This is the housing of an air drive, 3,000 a year, in which two opposed 80 mm pistons turn an upright pinion by 90° at up to 8 bar. From the point where the two axes cross, the pistons' outer faces reach 67.5 mm and their seals 65.5 mm, and 1.2 mm more with the stops set 5° wide; end caps take four M6 screws at ±32 and ±35.5 mm; a valve flange lies 53.5 mm below (four M8 on 70 mm, 55 mm spigot 1.5 mm high), and a bracket 53.5 mm above (M5 on 80 x 30 mm). The pinion enters from below with a 38 mm foot that ends 46 mm down, a 34 mm journal and 33.2 mm teeth, and runs in an 18 mm bush above and, with 0.4 mm of end play over the foot, a bush 38 mm wide and 4.2 mm high below; its stop cam sweeps 47 mm at 29 to 37 mm up and meets two M8 bolts at 33 mm up, 14 mm either side; a solenoid valve on one side needs two G1/4 ports 24 mm apart, one for the middle room and one for both end rooms, and four M5 holes 16 mm above or below the ports' line: one above and one below its middle, one above the middle room's port and one below the other.

Almost everything here runs along the piston axis, so one extruded section in 6063-T6 gives the bore, the flat pads and a 4 mm air passage beside the bore. It is sawn to 148 mm, milled, honed and anodised.

The outer wall is about 5.5 mm at its thinnest along the bore and 4.5 mm at the mouths, where 8 bar loads it to 0.8 x 82 / (2 x 4.5) = 7.3 MPa. The passage leaves 4.5 mm to the bore and takes air to both ends, so no outside pipe is needed. One port drills into it, the other into the middle of the bore.

Each mouth opens at 30° to 82 mm over 1.7 mm, to let the piston seals in; the seals stay 6.8 mm short of it in use, or 5.6 mm with the stops set 5° wide. A 48 mm room cut in the bore's roof lets the stop cam turn all round. From below, a 38 mm bore steps to 34.5 mm, which passes the teeth.

CAD program (CadQuery, mm):

```python
"""Cylinder."""

from math import acos, cos, radians, sin, tan
import cadquery as cq

PITCH = {3: 0.5, 4: 0.7, 5: 0.8, 6: 1, 8: 1.25}
TAP_DRILL = {3: 2.5, 4: 3.3, 5: 4.2, 6: 5, 8: 6.8}
PLAY = 0.1
LEAD_IN = 0.5
F07 = 70
SPIGOT_D = 55
RECESS_H = 1.7
HALF_H = 53.5
HALF_L = 74
SIDE = 46
AIR_PAD = 57
SHOULDER = 42.5
SECTION = [(-33, -HALF_H, 2), (33, -HALF_H, 2), (33.5, -44, 1.5), (AIR_PAD, -SHOULDER - 1, 2.5), (AIR_PAD, 3, 2.5), (SIDE, 5, 4),
           (SIDE, SHOULDER + 1, 2.5), (25.5, SHOULDER + 1, 3), (23.5, HALF_H, 3.5), (-23.5, HALF_H, 3.5), (-25.5, SHOULDER + 1, 3),
           (-40, SHOULDER + 1, 3.5), (-40, 24, 6), (-SIDE - 2, 0, 45), (-40, -24, 6), (-40, -SHOULDER - 1, 3.5), (-33.5, -44, 1.5)]
CAP_SCREWS = [(x, y) for x in (-32, 32) for y in (-35.5, 35.5)]
AIR_D = 13.16
AIR_CORE = 11.8
AIR_DEPTH = 10
AIR_Y = 12
AIR_Z = -21
AIR_SCREWS = [(-AIR_Y, AIR_Z + 16), (0, AIR_Z + 16), (0, AIR_Z - 16), (AIR_Y, AIR_Z - 16)]
TOP_X = 15
TOP_Y = 40
STOP_Y = 14
STOP_Z = 33
TAP_DEPTH = {3: 5.5, 4: 7.5, 5: 9, 6: 13.5, 8: 13}
BORE, PASSAGE_D, PASSAGE, FEED_D, FEED_OFFSET = 80, 4, (39.5, -24.5), 3.5, 3.5
MOUTH_D = 82
MOUTH_ANGLE = 30
STOP_SEAT_D, STOP_SEAT = 11.6, 1.6  # a stop's O-ring lies in the bolt's thread and fills 85% of its room
FOOT_D = 38
FOOT_TOP = -46
LOW_BORE = 34.5
TOP_D = 18
LOW_BUSH_H = 4.2
TOP_BUSH_D = 20
TOP_SEAT = 8.3
END_PLAY = 0.4
CAM_ROOM_D = 48
CAM_ROOM_Z = 39


def polar(r, angle):
    return r * cos(radians(angle)), r * sin(radians(angle))


def bolt_circle(d):
    return [polar(d / 2, 45 + 90 * k) for k in range(4)]


def contour(workplane, points):
    """A closed wire through points; a third number is the radius of the arc that ends there, clockwise if positive."""
    wire = workplane.moveTo(*points[0])
    for b in points[1:]:
        wire = wire.radiusArc(b[:2], b[2]) if len(b) > 2 else wire.lineTo(*b)
    return wire.close()


def rounded(corners):
    """The contour points of a polygon with a radius at each corner."""
    points = []
    for a, (x, y, r), b in zip(corners[-1:] + corners, corners, corners[1:] + corners[:1]):
        u, v = (cq.Vector(p[0] - x, p[1] - y).normalized() for p in (a, b))
        back = r / tan(acos(u.dot(v)) / 2)
        points += [(x + u.x * back, y + u.y * back), (x + v.x * back, y + v.y * back, r if u.cross(v).z > 0 else -r)]
    return points


def tapped(body, face, places, d):
    """Blind threads, drilled three pitches deeper."""
    depth = TAP_DEPTH[d]
    return (
        body.copyWorkplane(face)
        .pushPoints(places).hole(d, depth)
        .pushPoints(places).hole(TAP_DRILL[d], depth + 3 * PITCH[d])
    )


ENDS = [cq.Workplane(cq.Plane((0, side * HALF_L, 0), (-side, 0, 0), (0, side, 0))) for side in (-1, 1)]
TOP_SCREWS = [(x, y) for y in (-TOP_Y, TOP_Y) for x in (-TOP_X, TOP_X)]
LOW_SEAT = HALF_H + FOOT_TOP + END_PLAY + LOW_BUSH_H
FEEDS = [(-AIR_Y, AIR_Z + FEED_OFFSET, 25), (AIR_Y, AIR_Z - FEED_OFFSET, AIR_PAD - PASSAGE[0] + 0.5)]  # A to the middle room, B to the passage

top = cq.Workplane("XY", origin=(0, 0, HALF_H))
bottom = cq.Workplane(cq.Plane((0, 0, -HALF_H), (1, 0, 0), (0, 0, -1)))
pad = cq.Workplane("YZ", origin=(AIR_PAD, 0, 0))

body = (
    contour(cq.Workplane("XZ"), rounded(SECTION))
    .moveTo(0, 0).circle(BORE / 2)
    .moveTo(*PASSAGE).circle(PASSAGE_D / 2)
    .extrude(HALF_L, both=True)
)
for end in ENDS:
    body = tapped(body, end, CAP_SCREWS, 6)
body = (
    body.copyWorkplane(cq.Workplane("XY", origin=(0, 0, CAM_ROOM_Z)))
    .pushPoints([(0, 0)]).hole(CAM_ROOM_D, CAM_ROOM_Z)
    .copyWorkplane(top)
    .pushPoints([(0, 0)]).cboreHole(TOP_D + 2 * PLAY, TOP_BUSH_D, TOP_SEAT, HALF_H)
    .copyWorkplane(bottom)
    .pushPoints([(0, 0)]).cboreHole(LOW_BORE, FOOT_D, LOW_SEAT, HALF_H)
    .pushPoints([(0, 0)]).hole(SPIGOT_D, RECESS_H)
)
for end in ENDS:
    body = body.cut(cq.Solid.makeCone(MOUTH_D / 2, MOUTH_D / 2 - 3 * tan(radians(MOUTH_ANGLE)), 3,
                                      end.plane.origin, end.plane.zDir * -1))
# Chamfers the mouth of the foot's bore, that a seal passes
body = body.cut(cq.Solid.makeCone(FOOT_D / 2 + LEAD_IN, FOOT_D / 2 - LEAD_IN, 2 * LEAD_IN,
                                  cq.Vector(0, 0, RECESS_H - HALF_H), cq.Vector(0, 0, 1)))
body = body.cut(cq.Solid.makeCone(TOP_D / 2 + PLAY + 3, TOP_D / 2 + PLAY, 3,
                                  cq.Vector(0, 0, BORE / 2 + LEAD_IN - 3), cq.Vector(0, 0, 1)))  # lead-in for the upper O-ring
body = tapped(body, top, TOP_SCREWS, 5)
body = tapped(body, pad, AIR_SCREWS, 5)
body = tapped(body, bottom, bolt_circle(F07), 8)
for y, z, depth in FEEDS:
    body = (
        body.copyWorkplane(pad)
        .pushPoints([(y, AIR_Z)]).cboreHole(AIR_CORE, AIR_D, AIR_DEPTH, AIR_DEPTH + 3)
        .pushPoints([(y, z)]).hole(FEED_D, depth)
    )
body = (
    body.copyWorkplane(cq.Workplane("YZ", origin=(SIDE, 0, 0)))
    .pushPoints([(-STOP_Y, STOP_Z), (STOP_Y, STOP_Z)])
    .cboreHole(8, STOP_SEAT_D, STOP_SEAT, SIDE)
)

result = body
```
